- Closes one side of a mobile robot's body and is removed for repairs to the wheel drives.
- Datum: ground at mid-robot; x forward, z up, mm.
- Lies against a frame whose side is at y 119. M4 threads in it at x ±141.5, z 177.5; x ±83, z 150.5; x ±100, z 66.
- Should finish flush with the end covers, whose outer line runs x/z 150/188, 205/142, 205/72, 182/53 at both ends, with 4 radius at the bends.
- At x ±138 a round drive unit, 58 in diameter, passes through the panel's plane. Its axis moves from z 71 to 95, and to 97.5 in a hard knock.
- The panel comes off upward, with the drive units in place and the wheels removed.
- Carries no load but knocks and thrown grit. 600 a year.

With only grit and knocks to resist, 2 mm of 5052 aluminium is enough, laser-cut flat and powder coated black. The outline repeats the covers' line, with the same 4 mm radius at its corners, so the edges meet flush. Its edges are brushed by hand before coating.

The drive units decide the rest. Closed holes would trap the panel, so each opening is a slot that runs out through the bottom edge, and the panel lifts off over the drives. The slot is 62 mm wide, 2 mm clear of the unit on each side. Its round top reaches z 129, which leaves 2.5 mm above the unit in the hardest knock.

Six 5 mm holes take the M4 screws. The extra play absorbs the coat's thickness and the scatter of a folded and welded frame.

The part in FreeCAD (millimetres):

```python
"""Side plate. Drawn flat: x forward from mid-robot, y up from the ground (z in the brief), z outward from the face that lies on the frame."""

import math
import FreeCAD as App
import Part
from FreeCAD import Vector

BODY_X = 205
TOP_Z, SHOULDER_Z, CHIN_Z, BELLY_Z = 188, 142, 72, 53
SLOPE = 40  # of the covers, above and below their upright face
PANEL_T = 2
PANEL_R = 2
PANEL_HOLE = 5  # for M4: takes up the coat, and the scatter of bends and welds
TAB_SCREW, BULKHEAD_SCREW = (141.5, 177.5), (83, 150.5)  # x, z in the side plates
FLOOR_SCREW = (100, 66)  # behind the tyres
AXLE_SLOT_W, AXLE_SLOT_Z = 62, 129  # in the side plates
AXLE_X = 138
SIDES = (1, -1)


def tan(angle):
    return math.tan(math.radians(angle))


def end_outline(inset, low_z):
    """Corners (x, z) of the body's front end from the top down, taken inset below the outer skin and ending at low_z."""
    top = (BODY_X - (TOP_Z - SHOULDER_Z) / tan(SLOPE) - inset * tan(SLOPE / 2), TOP_Z - inset)
    shoulder = (BODY_X - inset, SHOULDER_Z - inset * tan(45 - SLOPE / 2))
    chin = (BODY_X - inset, CHIN_Z + inset * tan(45 - SLOPE / 2))
    return [top, shoulder, chin, (chin[0] - (chin[1] - low_z) / tan(SLOPE), low_z)]


def axle_slot(x):
    """Cutter for the slot at x, round at the top and open through the belly."""
    r = AXLE_SLOT_W / 2
    spring_z, low_z = AXLE_SLOT_Z - r, BELLY_Z - r
    left, right = Vector(x - r, spring_z, 0), Vector(x + r, spring_z, 0)
    low_left, low_right = Vector(x - r, low_z, 0), Vector(x + r, low_z, 0)
    wire = Part.Wire([
        Part.LineSegment(left, low_left).toShape(),
        Part.LineSegment(low_left, low_right).toShape(),
        Part.LineSegment(low_right, right).toShape(),
        Part.Arc(right, Vector(x, AXLE_SLOT_Z, 0), left).toShape(),
    ])
    return Part.Face(wire).extrude(Vector(0, 0, PANEL_T))


end = end_outline(0, BELLY_Z)
points = [Vector(-x, z, 0) for x, z in end] + [Vector(x, z, 0) for x, z in end[::-1]]
plate = Part.Face(Part.makePolygon(points + points[:1])).extrude(Vector(0, 0, PANEL_T))
plate = plate.cut([axle_slot(side * AXLE_X) for side in SIDES])

# every upright edge but those where the slots' sides run into their round tops
corners = [
    e for e in plate.Edges
    if e.BoundBox.ZLength > PANEL_T / 2 and abs(e.CenterOfMass.y - AXLE_SLOT_Z + AXLE_SLOT_W / 2) > 1
]
plate = plate.makeFillet(PANEL_R + PANEL_T, corners)

holes = [
    Part.makeCylinder(PANEL_HOLE / 2, PANEL_T + 2, Vector(side * x, z, -1))
    for x, z in (TAB_SCREW, BULKHEAD_SCREW, FLOOR_SCREW)
    for side in SIDES
]
result = plate.cut(holes)
Part.show(result)
```
